- Intermediate gear in a toy's gearbox: it must slow the drive 3:1 and carry it across the case to the next gear.
- Datum: its own axis, z = 0 at the case's middle. It turns on a fixed 2 mm steel pin between thrust faces at z = ±6.3.
- Both neighbours share one axis, 10.05 mm away. Module 0.5, 20 degrees.
- Driver: pinion of 10 teeth, profile shift +0.4, z = 3.7 to 5.7.
- Driven: wheel of 30 teeth, shift -0.4, z = -6.2 to -4.2.
- Between them on that axis lies a crown gear of 6.55 mm radius, z = 1.6 to 3.7, to be cleared.
- Case radius: 8.2 mm.
- About 890 rpm; 7 mN·m when the toy's clutch slips.
- Greased once, for life.
- 200,000 a year.

The driver has 10 teeth, so 3:1 needs a wheel of 30. Its shift of -0.4 balances the driver's +0.4 and keeps the spacing. The wheel lies at z = 4.2 to 6.2, and its 7.8 mm tip radius clears the case by 0.4 mm.

For the output I use 10 teeth with a shift of +0.4, since so few teeth would otherwise be undercut at the root. At clutch slip they carry 7 mN·m / 2.5 mm = 2.8 N, light work for acetal on a 2 mm face.

The two sets of teeth sit at opposite ends of the case. The pinion runs on from z = -6.2 to 1.3, and a plain 6.3 mm stem joins it to the wheel. The stem passes the crown gear with 0.3 mm to spare.

Moulded in one piece, the gear needs a bore 12.4 mm long. Two core pins meet in the middle, so it narrows to 2.06 mm there and opens toward both ends.

The part in CadQuery (millimetres):

```python
"""Second gear."""

import math
import cadquery as cq

FAR = 50  # clear of every piece
LEAD_IN = 0.25
MODULE = 0.5
RUNNING = 2.1
PINION_TEETH = 10
GEAR_TEETH = 30
SHIFT = 0.4
TOOTH_ROOT = 0.15
GEAR_END = 6.2
GEAR_WIDE = 2


def post(d, z0, z1, draft):
    """A round post that has its diameter at z0 and grows toward z1."""
    long = abs(z1 - z0)
    return cq.Workplane(obj=cq.Solid.makeCone(
        d / 2, d / 2 + long * math.tan(math.radians(draft)), long,
        cq.Vector(0, 0, z0), cq.Vector(0, 0, math.copysign(1, z1 - z0)),
    ))


def teeth(count, shift, z0, z1):
    """Involute teeth of 20 degrees, with backlash and rounded roots; one points along X."""
    pressure, pitch = math.radians(20), MODULE * count / 2
    base = pitch * math.cos(pressure)
    root = pitch + MODULE * (shift - 1.25)
    tip = pitch + MODULE * (shift + (1 if count > 12 else 0.85))
    foot = base - 0.1
    half = (MODULE * (math.pi / 2 + 2 * shift * math.tan(pressure)) - 0.04) / (2 * pitch)

    def involute(r):
        angle = math.acos(min(base / r, 1))
        return math.tan(angle) - angle

    def spot(r, k, way, extra=0):
        angle = 2 * math.pi * k / count + way * (half + involute(pitch) - involute(r) + extra)
        return cq.Vector(r * math.cos(angle), r * math.sin(angle), z0)

    def heel(k, way):
        return spot(root, k, way, TOOTH_ROOT / root)

    def flank(k, way):
        return cq.Edge.makeThreePointArc(*(spot(r, k, way) for r in (foot, (foot + tip) / 2, tip)))

    def fillet(k, way):
        start = spot(foot, k, way)
        return cq.Edge.makeTangentArc(start, spot(root, k, way) - start, heel(k, way))

    edges = []
    for k in range(count):
        edges += [
            fillet(k, -1),
            flank(k, -1),
            cq.Edge.makeLine(spot(tip, k, -1), spot(tip, k, 1)),
            flank(k, 1),
            fillet(k, 1),
            cq.Edge.makeLine(heel(k, 1), heel(k + 1, -1)),
        ]
    outline = cq.Wire.assembleEdges(edges)
    return cq.Workplane(obj=cq.Solid.extrudeLinear(outline, [], cq.Vector(0, 0, z1 - z0)))


gear = (
    teeth(GEAR_TEETH, -SHIFT, GEAR_END - GEAR_WIDE, GEAR_END)
    .union(post(MODULE * (PINION_TEETH + 2.6), 1.3, GEAR_END - 1, 0.6))
    .union(teeth(PINION_TEETH, SHIFT, -GEAR_END, 1.3))
)

# two core pins meet in the middle
for side in (-1, 1):
    gear = gear.cut(post(RUNNING - 0.04, 0, side * FAR, 0.55))

# lead-in at the pinion end
r = (RUNNING - 0.06) / 2
gear = gear.cut(cq.Workplane(obj=cq.Solid.makeCone(r + LEAD_IN, r, LEAD_IN, cq.Vector(0, 0, -GEAR_END))))

result = gear
```
